- Forms the back and both long sides of a wall-mounted electrical box. Datum: box centre on the wall plane; x across, y along, z out from the wall.
- Back: outer face at z 2, on two mounting flanges.
- Sides: outer faces at x ±76.2. A hinge leaf joins the left one at z 95.5 to 104.3; two clamp brackets join the right one at y ±46, z 77 to 103.
- End walls: inner faces at y ±100.1 up to z 104.8, stepping in to ±95.6 from z 112.6 up.
- Lid gasket: 10 wide, 6 thick, backed at z 121, centred on x ±70.95. Squeeze it by a third.
- Inside the back: panel standoffs at (±54, ±57) and three earth studs.
- Load: hinge 87 N, each bracket 41 N, outward.
- Dust, splashes; 1,200 a year.

The gasket needs a rim 4.5 mm inside the side faces, while hinge and brackets need flat walls below it. One sheet of 1.5 mm DC01, laser-cut and folded, gives both. Each side has three bends, all of 1.5 mm inside radius: at the back, at the shoulder and at the rim. The rims and shoulders are folded first, while the sheet is still open.

The shoulder's bend starts at z 104.8, just above the hinge leaf and brackets, and slopes in at 35 degrees to the wall. The rim ends at z 117: 121 less the 6 mm gasket, plus 2 mm of squeeze. Its 1.5 mm edge sinks into the foam.

The sheet is 200.2 mm long, so its ends butt against the inner faces of the end walls. Above the shoulder it narrows to 191.2 mm to follow them. The seams are then welded continuously, and the box is powder-coated against splashes.

The part in build123d (millimetres):

```python
"""Wrapper."""

from math import radians, tan
from build123d import *

WIDTH, LENGTH, TOP = 152.4, 203.2, 123
WALL, PLATE, BEND, SEAM = 1.5, 2, 1.5, 0.25
SHOULDER, NECK, NECK_ANGLE = 105.5, 4.5, 35
NECK_TOP = SHOULDER + NECK / tan(radians(NECK_ANGLE))
FLOOR, CEILING = PLATE + WALL, TOP - PLATE
GASKET_T = 6
SQUEEZE = 2
RIM = CEILING - GASKET_T + SQUEEZE


def wall_line(size):
    u = (size - WALL) / 2
    return [(u, SHOULDER), (u - NECK, NECK_TOP), (u - NECK, RIM)]


def both_sides(line):
    return [(-u, z) for u, z in reversed(line)] + line


WRAPPER_LINE = both_sides([((WIDTH - WALL) / 2, FLOOR - WALL / 2), *wall_line(WIDTH)])


def folded(line, thickness, radius=BEND):
    """The section of a sheet that is folded along a middle line."""
    with BuildSketch() as sheet:
        with BuildLine():
            FilletPolyline(line, radius=radius + thickness / 2)
        trace(line_width=thickness)
    return sheet.sketch


def necked(half, shift):
    """The outline of a wall, which steps in at the shoulder."""
    return both_sides([(half, PLATE), (half, SHOULDER + shift), (half - NECK, NECK_TOP + shift), (half - NECK, RIM)])


MITRE = WALL / 2 * tan(radians(NECK_ANGLE / 2))
SIDE_OUTLINE = necked(LENGTH / 2 - WALL, -MITRE - 3 * SEAM)

with BuildPart() as part:
    with BuildSketch(Plane.XZ):
        add(folded(WRAPPER_LINE, WALL))
    extrude(amount=LENGTH / 2, both=True)
    with BuildSketch(Plane.YZ):
        Polygon(SIDE_OUTLINE, align=None)
    extrude(amount=WIDTH, both=True, mode=Mode.INTERSECT)

result = part.part
```
